This is the body of a robot's wrist joint, 360 a year. Joint axis z and port axis x cross at the origin.

From the front, z = −45, it takes a stack of Ø80: reducer, end shield and motor flange, ending at z = −12. Eight M3 × 35 screws at radius 36.8, heads seated at z = −41, clamp the stack into the housing. The motor behind is Ø65.4 and reaches z = 17.5.

The neighbouring link seats at x = 49 with a Ø64 pilot 2 mm long, eight M3 at radius 37.5 reaching 7.5 mm in, and a Ø3 key pin at the same radius. Four leads pass from the rear of the motor out through this port.

The rear cover is Ø90 and meets the housing at z = 23 + 0.5x; its three M3 posts stand at z = 0, radius 36.5.

Loads: 70 N m peak about z from the motor, and up to 101 N m before the closed brake slips; both also bend the port. In two of an arm's three wrist joints, the joint before twists the port about x by as much. The part is visible.

A barrel that flows into a side port is slow to mill from solid, and 360 a year is too few to carry a die. So it is sand-cast in A356, with a core for the port, then bored, milled, tumbled and powder coated.

- One inner ledge, z = −12 to 0, does two jobs. The reducer's screws thread 6 mm into its front, and the cover's posts 6 mm into its rear.
- The ledge's bore is Ø66, which lets the motor through with 0.3 mm a side.
- Walls are 5 mm round the reducer and 4 mm behind it.
- A 20 mm wide window joins the port to the room behind the ledge, so the leads pass beside the motor.
- Where ledge and port wall meet, the metal is thickest. A chill there makes it freeze in time.

Two spots in the port need care. A core with sharp edges would leave sharp inside corners, where the casting can tear as it cools and crack under load, so the core has 3 mm radii there. And the two lower screw holes lie over the reducer's bore: drilled 10.5 mm deep, like those at the sides, they would leave only 0.4 mm of metal under the drill's point. So they are drilled 9.5 mm deep and tapped 8.5 mm: the screws reach 7.5 mm, and 1.3 mm of metal stays.

The model, in build123d:

```python
"""Small housing."""

import math
from types import SimpleNamespace as Sizes
from build123d import *

PITCH = {2: 0.4, 3: 0.5, 4: 0.7, 5: 0.8, 6: 1.0, 8: 1.25, 10: 1.5, 12: 1.75}
TAP_DRILL = {2: 1.6, 3: 2.5, 4: 3.3, 5: 4.2, 6: 5.0, 8: 6.8, 10: 8.5}
LEAD_IN = 0.5  # chamfer on bores and spigots
HEAVY = Sizes(name="Heavy", bearing="6805", journal=25, seat=37, width=7, inner_ring=28.8, shaft_bore=20.5, cam_fit=0.04, tube=19, tube_bore=15,
              guide_name="6803", guide=(17, 26, 5, 19.9), seal=(24, 32, 4), clip=(23.9, 1.3, 3), hub_at=2.5, hub=29, key_seat=1.2,
              ratchet_root=18.5, ratchet_tip=30.5, ratchet_t=3, tooth=(7, 4), pin_r=27.5, pin=6, stem=4, nose=10, solenoid=17, solenoid_h=13,
              code_r=17.5, code_t=3, post_r=37, post=26, bracket_r=45, bracket_h=11, relief=(33, 6), board_r=47, board_hole=20, lead_r=35.5, sleeve=(5.2, 7, 20),
              lead=3.4, phase_wire=2.3, wire_pitch=6, wire_hole=2.15, arch=19, lane=2.6,  # ETFE wires: 4 mm2 for 48 V, 1.5 mm2 for the phases
              terminals={"plus": (18, 23), "minus": (4, 30)}, tube_plug=(0, -21), port_plug=(22.5, -6))
LIGHT = Sizes(name="Light", bearing="6803", journal=17, seat=26, width=5, inner_ring=19.9, shaft_bore=14, cam_fit=0.025, tube=13, tube_bore=10,
              guide_name="6701", guide=(12, 18, 4, 13.8), seal=(16, 22, 3), clip=(16.2, 1.1, 2.3), hub_at=2, hub=20, key_seat=0.8,
              ratchet_root=13, ratchet_tip=21.5, ratchet_t=2, tooth=(5.5, 3), pin_r=19.5, pin=5, stem=3, nose=8, solenoid=13, solenoid_h=10,
              code_r=12, code_t=2.5, post_r=27.5, post=21, bracket_r=32, bracket_h=9, relief=(24, 5), board_r=33, board_hole=15, lead_r=25, sleeve=(3.6, 5, 16),
              lead=2.7, phase_wire=1.4, wire_pitch=4.8, wire_hole=1.55, arch=14.5, lane=2,  # ETFE wires: 2.5 mm2 for 48 V, 0.75 mm2 for the phases
              terminals={"plus": (13.5, 17), "minus": (1, 19.5)}, tube_plug=(0, -19), port_plug=(15.5, -7))
LARGE = Sizes(name="Large", kit=HEAVY, r=74.5, wall=4.5, front=83, face=101, top=100, port=80, port_r=73, seam=(50, 0.4), trim=(64, 0.28),
              rim=10, bolt=5, bolt_len=20, bolt_r=65, twist=8, key=(12, 4), pilot_r=57, neck_r=55, recess=4, band=12, collar_rim=6, collar_bolt=16, window=30,
              cover_angles=(45, 135, 225, 315), cover_post=95, edge=7, o_ring=146,
              gear_size=32, ratio=120, gear_r=69, gear_len=44, spline_r=41, gear_bolt=5, gear_bolt_len=60, gear_bolt_r=64.5,
              out_bolt=6, out_bolt_len=25, out_bolt_r=48.5, plate=5, ledge=20,
              stator_r=56.5, gap_r=33, stack=31, winding=5, casing_r=60, watts=850, rated=280, peak=459, slip=("Heavy", 4.5), grams=(1500, 1050, 300, 1350, 330))
MEDIUM = Sizes(name="Medium", kit=HEAVY, r=60, wall=4.5, front=62, face=79, top=78, port=67, port_r=59, seam=(31, 0.5), trim=(43, 0.36),
               rim=10, bolt=5, bolt_len=20, bolt_r=51, twist=10, key=(12, 4), pilot_r=44, neck_r=42, recess=4, band=12, collar_rim=6, collar_bolt=16, window=26,
               cover_angles=(45, 135, 225, 315), cover_post=65, edge=6, o_ring=118,
               gear_size=25, ratio=100, gear_r=55, gear_len=37, spline_r=31, gear_bolt=4, gear_bolt_len=50, gear_bolt_r=51,
               out_bolt=5, out_bolt_len=20, out_bolt_r=37, plate=4, ledge=17,
               stator_r=42.5, gap_r=25, stack=25, winding=4, casing_r=46, watts=650, rated=140, peak=204, slip=("Medium", 2.2), grams=(700, 480, 130, 630, 190))
SMALL = Sizes(name="Small", kit=LIGHT, r=45, wall=4, front=45, face=57, top=60, port=49, port_r=44, seam=(23, 0.5), trim=(32, 0.36),
              rim=6, bolt=3, bolt_len=14, bolt_r=37.5, twist=10, key=(8, 2.5), pilot_r=32, neck_r=30, recess=2, band=8, collar_rim=4, collar_bolt=12, window=20,
              cover_angles=(60, 180, 300), cover_post=50, edge=5, o_ring=88,
              gear_size=17, ratio=100, gear_r=40, gear_len=27, spline_r=21.5, gear_bolt=3, gear_bolt_len=35, gear_bolt_r=36.8,
              out_bolt=3, out_bolt_len=16, out_bolt_r=26.5, plate=3, ledge=12,
              stator_r=30, gap_r=17.5, stack=15, winding=3, casing_r=32.7, watts=250, rated=40, peak=70, slip=("Light", 1), grams=(270, 180, 50, 210, 60))
FACE_BOLTS, FACE_START = 8, 22.5
KEY_PIN = 3
KEY_DEPTH = 4
KEY_ANGLE = 7
SPIGOT = 2
COVER_GAP = 2.5
CAST_RADIUS = 3  # on the core's edges
LOCK_RING_T = 2
for m in (LARGE, MEDIUM, SMALL):  # heights along the axis, from the output up
    m.gear_front = -m.front + m.gear_bolt + 1
    m.gear_back = -m.front + m.gear_len
    m.wave = -m.front + 6
    m.wave_key = m.wave + m.gear_len / 6
    m.shoulder = m.gear_back + 2 * m.plate
    m.front_bearing = m.gear_back + m.plate + 1 - m.kit.width
    m.stack_z = m.gear_back + m.plate + 2 + m.winding
    m.rear_bearing = m.stack_z + m.stack + m.winding + 2
    m.casing_top = m.rear_bearing + m.kit.width + 2.5
    m.ratchet_z = m.casing_top + 1.5
    m.bracket_top = m.casing_top + m.kit.bracket_h
    m.clip_z = m.ratchet_z + m.kit.ratchet_t
    m.hub_z = m.clip_z + m.kit.hub_at
    m.shaft_top = m.hub_z + 3.5
    m.guide_z = m.shaft_top + 0.5
    m.output_code = m.guide_z + m.kit.guide[2] + 0.5
    m.motor_code = m.output_code - 1 - m.kit.code_t
    m.lock_ring = m.output_code + m.kit.code_t
    m.tube_top = m.lock_ring + LOCK_RING_T + 0.4
    m.board_z = m.casing_top + m.kit.post
    m.seal_z = -m.front + 3 - m.kit.seal[2]
    m.ledge_z = m.shoulder + m.ledge
    m.cover_r = m.r - m.wall - 4.5
    m.cover_seat = m.ledge_z + m.cover_post + COVER_GAP
    m.thread = m.bolt_len - m.rim + 1.5
UP = (Align.CENTER, Align.CENTER, Align.MIN)
DOWN = (Align.CENTER, Align.CENTER, Align.MAX)
CUT = Mode.SUBTRACT


def polar(r, angle):
    return r * math.cos(math.radians(angle)), r * math.sin(math.radians(angle))


def outline(points, plane=Plane.XY):
    """A closed sketch through corners (u, v) or (u, v, radius)."""
    ends = []
    for before, corner, after in zip([points[-1], *points], points, [*points[1:], points[0]]):
        here = Vector(corner[:2])
        if len(corner) == 2 or not corner[2]:
            ends.append((here, None, here))
            continue
        a, b = (Vector(before[:2]) - here).normalized(), (Vector(after[:2]) - here).normalized()
        half = math.radians(a.get_angle(b)) / 2
        reach = corner[2] / math.tan(half)
        ends.append((here + a * reach, here + (a + b).normalized() * corner[2] * (1 / math.sin(half) - 1), here + b * reach))
    with BuildSketch(plane) as sketch:
        with BuildLine():
            for (start, middle, end), following in zip(ends, [*ends[1:], ends[0]]):
                if middle is not None:
                    ThreePointArc(start, middle, end)
                if (following[0] - end).length > 1e-6:
                    Line(end, following[0])
        make_face()
    return sketch.sketch


def chamfered(points):
    """Corners (r, z) or (r, z, chamfer), with the chamfers drawn out."""
    out = []
    for before, corner, after in zip([points[-1], *points], points, [*points[1:], points[0]]):
        here = Vector(corner[:2])
        out += [tuple(here + (Vector(p[:2]) - here).normalized() * corner[2])[:2] for p in (before, after)] if len(corner) == 3 else [corner]
    return out


def turned(*points, mode=Mode.ADD):
    """Revolves the half section (r, z, chamfer) about Z."""
    return revolve(outline(chamfered(list(points)), Plane.XZ), Axis.Z, mode=mode)


def hole(d, depth):
    Cylinder(d / 2, depth, align=DOWN, mode=CUT)


def tapped(d, depth):
    """A blind thread, with the tap drill's room under it."""
    hole(d, depth)
    hole(TAP_DRILL[d], depth + 2 * PITCH[d])


def circle_of(r, z=0, angles=tuple(FACE_START + 360 / FACE_BOLTS * k for k in range(FACE_BOLTS))):
    return [Location((*polar(r, a), z)) for a in angles]


def facing(origin, z_dir, x_dir=None):
    """A place on a face that looks along z_dir."""
    return Plane(origin, x_dir=x_dir or ((1, 0, 0) if not z_dir[0] else (0, 1, 0)), z_dir=z_dir).location


FLIP = Rot(180, 0, 0)


def port_of(m):
    return facing((m.port, 0, 0), (1, 0, 0))


def slanted(line, lift=0):
    height, rise = line
    return Plane((0, 0, height + lift), x_dir=(1, 0, rise), z_dir=(-rise, 0, 1))


def joint_face(m, place, less=0):
    """Pilot bore, tapped holes and key pin's hole, in a face that takes a flange of the size m; less: how much shallower the two lower holes are."""
    seats = circle_of(m.bolt_r)
    with Locations(place):
        hole(2 * m.pilot_r, SPIGOT + 1)
        Cone(m.pilot_r - 1, m.pilot_r + LEAD_IN, 1 + LEAD_IN, align=DOWN, mode=CUT)
        with Locations(seats[:5] + seats[7:]):
            tapped(m.bolt, m.thread)
        with Locations(seats[5:7]):
            tapped(m.bolt, m.thread - less)
        with Locations(polar(m.bolt_r, KEY_ANGLE)):
            hole(KEY_PIN, KEY_DEPTH + 1)


def port_blend(m, extra=0, steps=48):
    """The side port's neck, which flows out of the barrel."""
    def ring(points):
        return Wire([Edge.make_spline(points, periodic=True, parameters=list(range(steps + 1)))])

    def point(turn, t):
        c, s = math.cos(turn), math.sin(turn)
        full = (abs(c) ** 2.4 + abs(s) ** 2.4) ** (-1 / 2.4)
        y = 0.994 * c * full
        foot = Vector((m.r - 0.5) * math.sqrt(1 - y * y), (m.r - 0.5) * y, (m.port_r + m.port - m.r) * s * full)
        crease = Vector(math.sqrt(m.r**2 - (m.port_r * c) ** 2), m.port_r * c, m.port_r * s)
        return foot * (1 - t) ** 2 + crease * 2 * t * (1 - t) + Vector(m.port, crease.Y, crease.Z) * t * t

    turns = [2 * math.pi * k / steps for k in range(steps)]
    rings = [ring([point(a, k / 6) for a in turns]) for k in range(7)]
    root = ring([Vector(0, 0.5 * m.port_r * math.cos(a), 0.9 * m.port_r * math.sin(a)) for a in turns])
    tip = ring([point(a, 1) + Vector(extra, 0, 0) for a in turns])
    stock = Shell.make_loft([rings[-1], tip], ruled=True).faces() if extra else []
    return Solid(Shell([*Shell.make_loft(rings).faces(), *Shell.make_loft([root, rings[0]], ruled=True).faces(), *stock, Face(root), Face(tip)])).fix()


def housing_skin(m, extra=0):
    """Barrel and port as cast; extra is stock on its three faces."""
    with BuildPart() as skin:
        with Locations((0, 0, -m.front - extra)):
            Cylinder(m.r, 3 * m.top, rotation=(0, 0, 180), align=UP)
        add(port_blend(m, extra))
        split(bisect_by=Plane.XY.offset(-m.front - extra), keep=Keep.TOP)
        split(bisect_by=slanted(m.seam, extra), keep=Keep.BOTTOM)
    return skin.part


def port_pocket(m, stock=0):
    """What the core leaves between the port's ring and the barrel."""
    with BuildPart() as pocket:
        with Locations(port_of(m) * Pos(0, 0, stock)):
            Cylinder(m.pilot_r - 1.5, m.port + stock, align=DOWN)
        Cylinder(m.r, 4 * m.top, rotation=(0, 0, 180), mode=CUT)
        fillet([e for e in edges() if all(abs(math.hypot((e @ t).X, (e @ t).Y) - m.r) < 0.01 for t in (0.3, 0.7))], CAST_RADIUS)  # where the port's wall meets the barrel
    return pocket.part


def port_window(m, extra=0):  # for the cables
    with BuildPart() as window:
        with BuildSketch(Plane(port_of(m))):
            SlotArc(Edge.make_line((0, 4), (0, m.pilot_r - 4 - m.window / 2)), m.window)
        extrude(amount=m.casing_r - 4 - extra - m.port)
    return window.part


def ring(inner, outer, height, edge=0.3):
    """A plain ring between two radii, standing on z = 0."""
    with BuildPart() as part:
        turned((inner, 0, edge), (outer, 0, edge), (outer, height, edge), (inner, height, edge))
    return part.part


WORLD = Rot(0, 0, -90)


def point(place, at=(0, 0, 0), frame=WORLD):
    return [round(v, 3) for v in (frame * place * Pos(at)).position]


m = SMALL

ledge, room = m.ledge_z, m.r - m.wall
with BuildPart() as part:
    add(housing_skin(m))
    revolve(outline([(0, -m.front), (m.gear_r + LEAD_IN, -m.front), (m.gear_r, -m.front + LEAD_IN), (m.gear_r, m.shoulder), (m.casing_r + 0.3, m.shoulder),
                     (m.casing_r + 0.3, ledge), (room, ledge), (room, m.top), (0, m.top)], Plane.XZ.rotated((0, 0, 180))), Axis.Z, mode=CUT)  # gear seat, ledge and rear room
    add(port_pocket(m), mode=CUT)
    joint_face(m, port_of(m), 1)  # the two lower holes end over the reducer's bore
    with Locations(port_of(m)), Locations(circle_of(m.bolt_r)[1:3]):
        hole(TAP_DRILL[m.bolt], m.thread + 8)  # the two upper holes open into the rear room
    add(port_window(m), mode=CUT)
    with Locations([p * FLIP for p in circle_of(m.gear_bolt_r, m.shoulder)]):
        tapped(m.gear_bolt, m.gear_front + m.gear_bolt_len - m.shoulder + 1.5)
    with Locations(circle_of(m.cover_r, ledge, m.cover_angles)):
        tapped(3, 7)  # for the cover's standoffs

result = part.part
```
